Between the rotating shaft of a sewer camera and its tilting head sits a sealed carrier, 200 a year, which also houses the tilt drive and has to take the blow when the robot lands on its nose: 300 N from any side. With the datum on the rotation axis at the carrier's back (z forward), the shaft ends in a 60 mm flange, 4 mm thick, with M3 threads at (±12, ±21); the head is 41 mm wide, tilts 110° each way about an axis at z 52.5 and reaches 32 mm ahead of it; on the drive's side a 2.5 mm pin, 15 mm ahead of that axis, stops the tilt. Each side has a 15 mm pivot in a 6802 bearing (24 × 5 mm) and a 15 × 21 × 4 mm lip seal; a 12 × 10 mm gear motor, 32 mm long, with its axis at z 11.75, drives module 0.5 gears with centres at z 27.25 and 52.5, and a 2.6 mm lead reaches the head on the other side, all within 60 mm of the rotation axis.

Two arms on a base, with everything inside kept dry: I mill it from one block of 6061 and anodise it, so no joint lies between arms and base.

The arms stand 42 mm apart, 0.5 mm clear of the head on each side, and end at z 87, which is 2.5 mm beyond the head. With the head straight, they land first. Tilted between about 8° and 56°, the head does: its rim, 20.5 mm aside and 32 mm ahead, then swings up to 38 mm ahead of the tilt axis, and the arms reach only 34.5 mm. As drawn they miss that landing; they must be 6 mm longer and end at z 93. Each is 47 × 16 mm. At the tilt bore, 300 N × 34.5 mm on two strips of 11.5 × 10.5 mm gives about 25 MPa; with the longer arms, 300 N × 40.5 mm gives about 29 MPa.

The motor lies across the base in a 50 × 18 mm room opened from the back, and the shaft's flange closes it. One arm holds the gears in a 5.5 mm deep pocket, with a second level 3.2 mm deeper for the first stage; the other carries the lead. O-ring grooves run round the room and both pockets, ready for flat covers.

Each pivot bore keeps a thin lip on the head's side, which holds grit off the seal.

The part in CadQuery (millimetres):

```python
"""Camera fork. The gears lie in the arm on +x, the wires in the other.

The fork's back lies at z = 47 here: take 47 off each z to measure from the back.
"""

import math
import cadquery as cq

PITCH = {1.6: 0.35, 2: 0.4, 2.5: 0.45, 3: 0.5, 4: 0.7, 5: 0.8}  # ISO 261 coarse
CLEARANCE = {1.6: 1.8, 2: 2.4, 2.5: 2.9, 3: 3.4, 4: 4.5, 5: 5.5}  # ISO 273 medium
COUNTERBORE = {1.6: (3.4, 1.8), 3: (6, 3.2), 4: (8, 4.2), 5: (9.5, 5.2)}  # for ISO 4762: across, deep
LEAD = 0.4  # lead-in of bores and spigots
PRESS = 0.02
GROOVE = (2, 1.15)  # O-ring cord: width and depth of its groove
SEAL_LAND = 2  # from the wall of an opening to the middle of its O-ring
SEAL_LEAD = 0.5
B6802 = (15, 24, 5)
BASE_Z1 = 46
FINE_MODULE = 0.5
FINE_PINION = 17
TILT_TEETH = 70
TILT_IDLER_TEETH = 31
TILT_WHEEL_TEETH = 45
SMALL_SCREWS = [(4.5, 0), (-4.5, 0)]
SHAFT_FLANGE_D = 60
FORK_Z0 = BASE_Z1 + 1
SHAFT_FLANGE_T = 4
FORK_FLOOR, FORK_Z1, TILT_Z = FORK_Z0 + SHAFT_FLANGE_T, FORK_Z0 + 19, FORK_Z0 + 52.5
FORK_D, FORK_H, ARM_END, ARM_H, ARM_R = 88, 70, TILT_Z + 34.5, 47, 8  # the arms stand 2.5 beyond the straight head, so that they then take a landing
ARM_X0 = 21
ARM_FLOOR = 31.5
ARM_X1 = 37
FORK_SCREWS = [(sx * 12, sy * 21) for sx in (1, -1) for sy in (1, -1)]
FORK_ROOM, FORK_ROOM_R, FORK_ROOM_DEEP = (50, 18), 3, 13.3
FORK_SINK, ARM_THREAD, TRUNNION_HOLE, TILT_BOSS_HOLE, TILT_WIRE_HOLE, TILT_PIN_DEEP, STOP_PIN_DEEP = 3, 5.8, 16, 4.2, 8, 4, 4.5
TILT_SEAL, TILT_SEAL_X = (15, 21, 4), ARM_X0 + 1
TILT_IDLER_Z = TILT_Z - FINE_MODULE * (TILT_TEETH + TILT_IDLER_TEETH) / 2
TILT_MOTOR_Z = TILT_IDLER_Z - FINE_MODULE * (FINE_PINION + TILT_WHEEL_TEETH) / 2
TILT_MOTOR_SCREWS = [(y, TILT_MOTOR_Z) for y, _ in SMALL_SCREWS]
ARM_POCKET = [(TILT_Z, 18.5), (TILT_MOTOR_Z + 3, 10)]
WHEEL_POCKET = [(TILT_IDLER_Z, 12.25), (TILT_MOTOR_Z, 6)]
WHEEL_FLOOR = 28.3
ARM_SCREWS = [(y, z) for y in (17.5, -17.5) for z in (FORK_Z0 + 9, TILT_Z + 20)]
STOP_R = 15
STOP_PIN = 2.5
SIDES = (1, -1)  # right, left


def across(x, side=1):
    """A workplane that looks outwards from an arm, with its y along +z."""
    return cq.Workplane(cq.Plane((side * x, 0, 0), (0, side, 0), (side, 0, 0)))


def rounded(deep, grow=0):
    """A block on the fork's floor, with the outline of its room."""
    width, length = FORK_ROOM
    return (
        cq.Workplane("XY", origin=(0, 0, FORK_FLOOR))
        .rect(width + 2 * grow, length + 2 * grow)
        .extrude(deep)
        .edges("|Z")
        .fillet(FORK_ROOM_R + grow)
    )


def lobed(work, lobes, grow=0):
    """Draws an outline round two circles (z, radius), the upper one first, joined along their tangents."""
    (za, ra), (zb, rb) = lobes
    sine = (ra - rb) / (za - zb)
    cosine = math.sqrt(1 - sine**2)
    ra, rb = ra + grow, rb + grow
    return (
        work.moveTo(rb * cosine, zb - rb * sine)
        .lineTo(ra * cosine, za - ra * sine)
        .threePointArc((0, za + ra), (-ra * cosine, za - ra * sine))
        .lineTo(-rb * cosine, zb - rb * sine)
        .threePointArc((0, zb - rb), (rb * cosine, zb - rb * sine))
        .close()
    )


groove_wide, groove_deep = GROOVE
groove_out, groove_in = SEAL_LAND + groove_wide / 2, SEAL_LAND - groove_wide / 2

fork = (
    cq.Workplane("XY", origin=(0, 0, FORK_Z0))
    .circle(FORK_D / 2)
    .extrude(FORK_Z1 - FORK_Z0)
    .intersect(cq.Workplane("XY").box(2 * ARM_X1, FORK_H, 2 * ARM_END))
)
for side in SIDES:
    arm = (
        cq.Workplane("XY", origin=(side * (ARM_X0 + ARM_X1) / 2, 0, FORK_Z0))
        .box(ARM_X1 - ARM_X0, ARM_H, ARM_END - FORK_Z0, centered=(True, True, False))
        .edges("|X and >Z")
        .fillet(ARM_R)
    )
    fork = fork.union(arm)

# The back: the flange's seat, the room and its seal
fork = fork.cut(cq.Workplane("XY", origin=(0, 0, FORK_Z0)).circle(SHAFT_FLANGE_D / 2).extrude(SHAFT_FLANGE_T))
fork = fork.faces("<Z").edges(cq.selectors.RadiusNthSelector(0)).chamfer(LEAD)
fork = fork.cut(rounded(FORK_ROOM_DEEP))
fork = fork.cut(rounded(groove_deep, groove_out).cut(rounded(groove_deep, groove_in)))
fork = (
    fork.copyWorkplane(cq.Workplane("XY", origin=(0, 0, FORK_Z1)))
    .pushPoints(FORK_SCREWS)
    .cboreHole(CLEARANCE[3], COUNTERBORE[3][0], FORK_SINK, FORK_Z1 - FORK_FLOOR)
)

# Both arms: pocket, seal groove, threads and the tilt bearing's bore
bearing_x = ARM_FLOOR - B6802[2]
bearing_r = (B6802[1] - PRESS) / 2
seal_r = TILT_SEAL[1] / 2
tilt_bore = (
    cq.Workplane("XZ", origin=(0, 0, TILT_Z))
    .polyline(
        [
            (ARM_X0, 0),
            (ARM_X0, TRUNNION_HOLE / 2),
            (TILT_SEAL_X, TRUNNION_HOLE / 2),  # the lip keeps grit from the seal
            (TILT_SEAL_X, seal_r),
            (bearing_x - SEAL_LEAD / math.tan(math.radians(30)), seal_r),
            (bearing_x, seal_r + SEAL_LEAD),
            (bearing_x, bearing_r),
            (ARM_FLOOR - LEAD, bearing_r),
            (ARM_FLOOR, bearing_r + LEAD),
            (ARM_FLOOR, 0),
        ]
    )
    .close()
    .revolve(360, (0, 0, 0), (1, 0, 0))
)
for side in SIDES:
    face = across(ARM_X1, side)
    fork = lobed(fork.copyWorkplane(face), ARM_POCKET).cutBlind(ARM_FLOOR - ARM_X1)
    ring = lobed(lobed(across(ARM_X1, side), ARM_POCKET, groove_out), ARM_POCKET, groove_in)
    fork = fork.cut(ring.extrude(-groove_deep))
    # blind threads; their core holes run two pitches further
    fork = (
        fork.copyWorkplane(face)
        .pushPoints(ARM_SCREWS)
        .cboreHole(2.5 - PITCH[2.5], 2.5, ARM_THREAD, ARM_THREAD + 2 * PITCH[2.5])
    )
fork = fork.cut(tilt_bore).cut(tilt_bore.rotate((0, 0, 0), (0, 0, 1), 180))

# The right arm: gears, motor and stop pin
wall = ARM_FLOOR - FORK_ROOM[0] / 2
deeper = across(WHEEL_FLOOR)
fork = lobed(fork.copyWorkplane(across(ARM_FLOOR)), WHEEL_POCKET).cutBlind(WHEEL_FLOOR - ARM_FLOOR)
fork = fork.copyWorkplane(deeper).pushPoints([(0, TILT_MOTOR_Z)]).hole(TILT_BOSS_HOLE, wall)
fork = fork.copyWorkplane(deeper).pushPoints(TILT_MOTOR_SCREWS).cboreHole(CLEARANCE[1.6], *COUNTERBORE[1.6], wall)
fork = fork.copyWorkplane(deeper).pushPoints([(0, TILT_IDLER_Z)]).hole(3 - PRESS, TILT_PIN_DEEP)
fork = fork.copyWorkplane(across(ARM_FLOOR)).pushPoints([(0, TILT_Z + STOP_R)]).hole(STOP_PIN - PRESS, STOP_PIN_DEEP)

# The left arm: the wires' hole
fork = (
    fork.copyWorkplane(across(ARM_FLOOR, -1))
    .pushPoints([(0, TILT_MOTOR_Z)])
    .cskHole(TILT_WIRE_HOLE, TILT_WIRE_HOLE + 2 * LEAD, 90, wall)
)

result = fork
```
